This cover keeps rain, spray and wash water off the flight electronics on top of a farm drone's hub. Datum: the hub plate's upper face and the hub's centre.

- Under it are an electronics board out to radius 52, cables that arch up to 50 mm high, and bolt heads 4 mm high out to radius 91.
- A foam ring on the plate, radius 100.5 to 104.5 and 3 mm thick, seals it. Spacers set the ring's squeezed height to 2 mm.
- Four M3 screws at radius 108, on the diagonals, hold it.
- Three cables of 2.5 mm diameter come in over the foam at 112.5, 267 and 273 degrees, with their centres 4.3 mm above the plate.
- A mast's foot at 292.5 degrees begins at radius 109, and an aerial's stand at 112.5 degrees begins at radius 117.
- It stands in full sun all season.
- 200 a year, with little money for tooling.

Sun and a small tooling budget point to ASA sheet, vacuum formed over one simple former and trimmed. ASA keeps its strength outdoors.

The bolt heads at radius 91 and the seal from 100.5 leave a narrow band for the skirt. Its inside meets the base at about radius 97. The flange ends at 105, just past the foam and 4 mm short of the mast's foot. Only at the four screws does it grow ears of 7 mm radius.

Above the skirt is a spherical crown of 96 mm inside radius, 108 mm high inside, which clears the cables and sheds water. The skirt has 4 degrees of draft so that the part comes off the former, and the bend into the flange has a 2 mm outside radius. The wall is 1.5 mm.

Three grooves, 3.4 mm wide at the base and 3.7 mm high, cross the flange over the cables. In them the foam is free to rise again, but to 3 mm at most, and each cable's underside is at 3.05 mm. Foam alone would leave about 2.5 mm² open beside and above each cable, and let wash water in. So each cable is bedded in neutral-cure silicone, with a bead under it and one over it, which fills its groove over the foam's full 4 mm width as the cover is screwed down. This silicone gives off no acid that could corrode the electronics. It gets two days to cure before the first wash, and whoever lifts the cover cuts it away and beds the cables anew.

CAD program (FreeCAD, mm):

```python
"""Dome. z = 0 is the flange's underside, 2 mm above the hub plate's upper face."""

import FreeCAD as App
import Part
from FreeCAD import Vector
from math import acos, cos, radians, sin, tan

M3 = 3
CLEAR = {M3: 3.4}  # ISO 273, medium
HUB_R = 132
DOME_R, DOME_H, DOME_WALL, DOME_FLANGE_R, DOME_BOLT_R, DOME_EAR_R = 96, 108, 1.5, 105, 108, 7
DOME_DRAFT, DOME_ROOT_R = 4, 2
GROOVES, GROOVE_R, GROOVE_Z = (267, 273, 112.5), 1.4, 2.3  # the leads from both masts lie on the gasket, each in a groove of the dome's flange, bedded in neutral-cure silicone

ORIGIN, Z = Vector(0, 0, 0), Vector(0, 0, 1)


def square(r):
    """Four places on a circle, on its diagonals."""
    return [(r * cos(radians(a)), r * sin(radians(a))) for a in (45, 135, 225, 315)]


DOME_BOLTS = [Vector(x, y, 0) for x, y in square(DOME_BOLT_R)]


def arc(a, b, c):
    return Part.Arc(a, b, c).toShape()


def line(a, b):
    return Part.LineSegment(a, b).toShape()


def rounded(before, corner, after, r):
    """Start, middle and end of the arc that rounds a corner."""
    u, v = (before - corner).normalize(), (after - corner).normalize()
    half = u.getAngle(v) / 2
    middle = corner + (u + v).normalize() * (r / sin(half) - r)
    return corner + u * (r / tan(half)), middle, corner + v * (r / tan(half))


def dome_solid(skin, reach):
    """The dome's former, grown by skin, on a base of radius reach: a drafted skirt under a spherical crown."""
    draft, crown = radians(DOME_DRAFT), DOME_R + skin
    top = Vector(0, 0, DOME_H + skin)
    knee = Vector(crown * cos(draft), 0, DOME_H - DOME_R + crown * sin(draft))
    halfway = radians((90 + DOME_DRAFT) / 2)
    shoulder = Vector(crown * cos(halfway), 0, DOME_H - DOME_R + crown * sin(halfway))
    foot = Vector(knee.x + (knee.z - skin) * tan(draft), 0, skin)
    edge = Vector(reach, 0, skin)
    root = rounded(knee, foot, edge, DOME_ROOT_R + DOME_WALL - skin)
    base = Part.makePolygon([root[2], edge, Vector(reach, 0, -5), Vector(0, 0, -5), top])
    section = Part.Wire([arc(top, shoulder, knee), line(knee, root[0]), arc(*root)] + base.Edges)
    dome = Part.Face(section).revolve(ORIGIN, Z, 360)

    x, height = DOME_R - 2, GROOVE_Z + GROOVE_R + skin
    bottom = GROOVE_R + skin + 0.3
    upper = bottom - height / tan(radians(84))
    a, b = Vector(x, -bottom, 0), Vector(x, bottom, 0)
    c, d = Vector(x, upper, height), Vector(x, -upper, height)
    right = rounded(b, c, d, GROOVE_R + skin - 0.2)
    left = rounded(c, d, a, GROOVE_R + skin - 0.2)
    profile = Part.Wire([
        line(a, b),
        line(b, right[0]),
        arc(*right),
        line(right[2], left[0]),
        arc(*left),
        line(left[2], a),
    ])
    groove = Part.Face(profile).extrude(Vector(reach - DOME_R + 1, 0, 0))
    return dome.multiFuse([groove.rotated(ORIGIN, Z, angle) for angle in GROOVES]).removeSplitter()


def dome_rim(height):
    """The flange's outline with its four ears and bolt holes, as a prism."""
    r = 6  # fillet between flange and ear
    reach = DOME_FLANGE_R + r
    swing = acos((reach**2 + DOME_BOLT_R**2 - (DOME_EAR_R + r) ** 2) / (2 * reach * DOME_BOLT_R))
    bolt = Vector(DOME_BOLT_R, 0, 0)
    centre = Vector(reach * cos(swing), reach * sin(swing), 0)
    on_flange = centre * (DOME_FLANGE_R / reach)
    on_ear = bolt + (centre - bolt) * (DOME_EAR_R / (DOME_EAR_R + r))
    middle = centre + (on_flange + on_ear - centre * 2).normalize() * r
    low_flange, low_middle, low_ear = [Vector(p.x, -p.y, 0) for p in (on_flange, middle, on_ear)]
    diagonal = DOME_FLANGE_R * cos(radians(45))
    quarter = [
        arc(low_flange, low_middle, low_ear),
        arc(low_ear, Vector(DOME_BOLT_R + DOME_EAR_R, 0, 0), on_ear),
        arc(on_ear, middle, on_flange),
        arc(on_flange, Vector(diagonal, diagonal, 0), Vector(on_flange.y, on_flange.x, 0)),
    ]
    outline = Part.Wire([e.rotated(ORIGIN, Z, a) for a in (45, 135, 225, 315) for e in quarter])
    rim = Part.Face(outline).extrude(Vector(0, 0, height))
    for place in DOME_BOLTS:
        rim = rim.cut(Part.makeCylinder(CLEAR[M3] / 2, height + 2, place - Z))
    return rim


def make_dome():
    dome = dome_solid(DOME_WALL, HUB_R).cut(dome_solid(0, HUB_R))
    return dome.common(dome_rim(2 * DOME_H)).removeSplitter()


result = make_dome()
Part.show(result)
```
